A folded aluminium tray covers the terminals behind the robot's control plate. It needs a frame round its open side that presses a foam gasket against the plate. Datum: the tray's middle.

The tray measures 448 x 116 mm outside and is 51 mm deep, with walls of 2.3 mm, and its edges end square. The plate offers M5 threads at x = 0, ±105 and ±210, in two rows 69 mm above and below the middle. Frame uprights stand 460 mm apart to left and right, so nothing can be screwed down at the ends. A cross member lies 77 mm above the middle. The contact block of a button behind the plate reaches 53 mm above the middle, and must pass through the frame as the tray goes on. The gasket is 3 mm closed-cell foam, to be squeezed to 2 all round, including those ends.

Spray may reach it through vents. The terminals inside are of increased safety, so the joint must stay tight. One per robot, 60 a year.

The difficulty is at the ends, where 138 mm lie between the two screw rows and no screw presses the gasket. There the tray's end wall does it: welded on edge and 51 mm deep, it is about 300 times as stiff as the frame's own strip of 9.5 x 4.76 mm. The frame's thickness counts at the screws, which pull on a lip outside the wall. I therefore take 4.76 mm sheet rather than the tray's 2.3: stiffness goes with the cube of thickness, so the lip is about nine times as stiff.

It is 5052, like a sheet tray, and the two are welded together and left bare. The outside is 458 x 152 mm, which passes between the uprights with 1 mm to each side, and under the cross member with 1 mm. The opening of 439 x 107 mm is smaller than the tray's inside, so the wall's edge stands wholly on metal and can be welded all round. The button's contact block passes through it with 0.5 mm to spare.

Ten 5.5 mm holes match the plate's threads. They lie 11 mm outside the tray's wall, so the screw heads clear the wall. The frame stays flat, and one laser cut makes it.

The foam alone can't stop the frame at 2 mm from the plate. Tightened to 2 N m, each screw pulls with about 2 kN and, without a stop, crushes the foam beside it far below that, so the squeeze is uneven and the joint may leak. Every screw therefore gets two M5 washers, each 1 mm thick and 10 mm across, between frame and plate. I ask the gasket's designer for holes of 10.5 mm instead of 5.5 to take them; 10 mm of foam stay between each hole and the opening.

The part in CadQuery (millimetres):

```python
"""Chamber rim. Welded to the tray, it bears on the gasket all round. The origin is the tray's middle, on its open edge; y is up and z points to the gasket."""

import cadquery as cq

PLATE = 4.76
CLEAR = {3: 3.4, 4: 4.5, 5: 5.5, 6: 6.6, 8: 9, 10: 11}
CHAMBER_X = 224
CHAMBER_H = 116
CHAMBER_Z = 408
CHAMBER_LIP = 18
CHAMBER_XS = (-210, -105, 0, 105, 210)
SIDES = (-1, 1)
CHAMBER_SCREWS = [(x, CHAMBER_Z + s * (CHAMBER_H / 2 + 11)) for x in CHAMBER_XS for s in SIDES]
thickness = PLATE

opening = (
    cq.Workplane("XY")
    .rect(2 * CHAMBER_X - 9, CHAMBER_H - 9)
    .extrude(thickness)
    .edges("|Z")
    .fillet(3)
)

frame = (
    cq.Workplane("XY")
    .rect(2 * CHAMBER_X + 10, CHAMBER_H + 2 * CHAMBER_LIP)
    .extrude(thickness)
    .edges("|Z")
    .fillet(5)
    .cut(opening)
    .faces(">Z")
    .workplane(origin=(0, 0, 0))
    .pushPoints([(x, z - CHAMBER_Z) for x, z in CHAMBER_SCREWS])
    .hole(CLEAR[5])  # two 1 mm washers on each screw, in the gasket's holes, stop the frame 2 mm from the plate
)

result = frame
```
